A gearmotor winds cord on a spool that passes through a frame plate. Design what joins motor and plate. Datum: the shaft's axis at the motor's face, x and y across it, mm.

1. Motor: 32 across, pilot 16 across and 2 high, four M3 threads 4 deep on a 26 circle at 45 degrees.
2. Plate: parallel to the motor's face, with a round opening of 34.8 on the axis and M4 threads at (-12.5, -27), (-19, 13) and (23, -3).
3. A guard comes through the opening from the other side and must be centred on the shaft by two pegs of 2.8 at (±15.5, 0).
4. The spool's nose is 18 across and turns just in front of the pilot. The guard's rim, 28 to 34 across, begins 4 from the motor's face, and the spool's drum, 27.2 across, begins at 4.1.
5. Load: 1.1 N m about the shaft, and 85 N across it.
6. Two to a machine, 200 a year.

All the faces are parallel, so a flat piece does it: 2 mm 6061-T6 sheet, laser cut with all its holes, tumbled and anodised. Two millimetres equals the pilot's height, so the pilot centres in the 16.2 mm hole and ends flush. It also lets an M3 x 5 screw reach 3 mm into the motor's 4 mm threads.

The body is a 38 mm disc, which overlaps the plate's round opening by 1.6 mm. Three ears of 4.5 mm radius run out to the M4 holes. The motor screws' heads lie inside the opening, clear of the plate. They must be button heads, 1.65 mm high: the guard's rim stands 2 mm over the bracket, and a 3 mm cap head would strike it and the drum. Each of those screws sees 1.1 N m / (4 x 13 mm) = 21 N from torque and 85 / 4 = 21 N from the cord, 42 N at most.

The guard's two 3 mm holes are cut in the same pass as the pilot's hole, so guard and shaft share one centre.

CAD program (CadQuery, mm):

```python
"""Drive bracket."""

import math

import cadquery as cq

PLAY = 0.2  # on the diameter, round the motor's pilot
M3_CLEAR = 3.4
M4_CLEAR = 4.5
BRACKET_T = 2
SPOOL_Y, SPOOL_Z = 102, -3.5
PILOT_D = 16
MOTOR_PCD = 26
MOTOR_SCREWS = [
    (MOTOR_PCD / 2 * math.cos(math.radians(a)), MOTOR_PCD / 2 * math.sin(math.radians(a)))
    for a in (45, 135, 225, 315)
]
BRACKET_D, BRACKET_SCREWS = 38, ((75, -16), (115, -22.5), (99, 19.5))
EAR_R = 4.5
GUARD_D = 34
GUARD_BORE = 28
GUARD_PEG_HOLE, GUARD_PEGS = 3, [(side * (GUARD_D + GUARD_BORE) / 4, 0) for side in (1, -1)]


def on_winder(y, z):
    return z - SPOOL_Z, y - SPOOL_Y


def bracket_holes():
    holes = [(*on_winder(*at), M4_CLEAR) for at in BRACKET_SCREWS] + [(*at, M3_CLEAR) for at in MOTOR_SCREWS]
    return holes + [(*at, GUARD_PEG_HOLE) for at in GUARD_PEGS] + [(0, 0, PILOT_D + PLAY)]


def bracket_blank():
    ears = [on_winder(*at) for at in BRACKET_SCREWS]
    blank = cq.Workplane("XY").circle(BRACKET_D / 2).extrude(BRACKET_T)
    for x, y in ears:
        ear = (
            cq.Workplane("XY")
            .center(x / 2, y / 2)
            .slot2D(math.hypot(x, y) + 2 * EAR_R, 2 * EAR_R, math.degrees(math.atan2(y, x)))
            .extrude(BRACKET_T)
        )
        blank = blank.union(ear)
    return blank


bracket = bracket_blank()
for x, y, d in bracket_holes():
    bracket = bracket.faces(">Z").workplane(origin=(0, 0, BRACKET_T)).pushPoints([(x, y)]).hole(d)

result = bracket
```
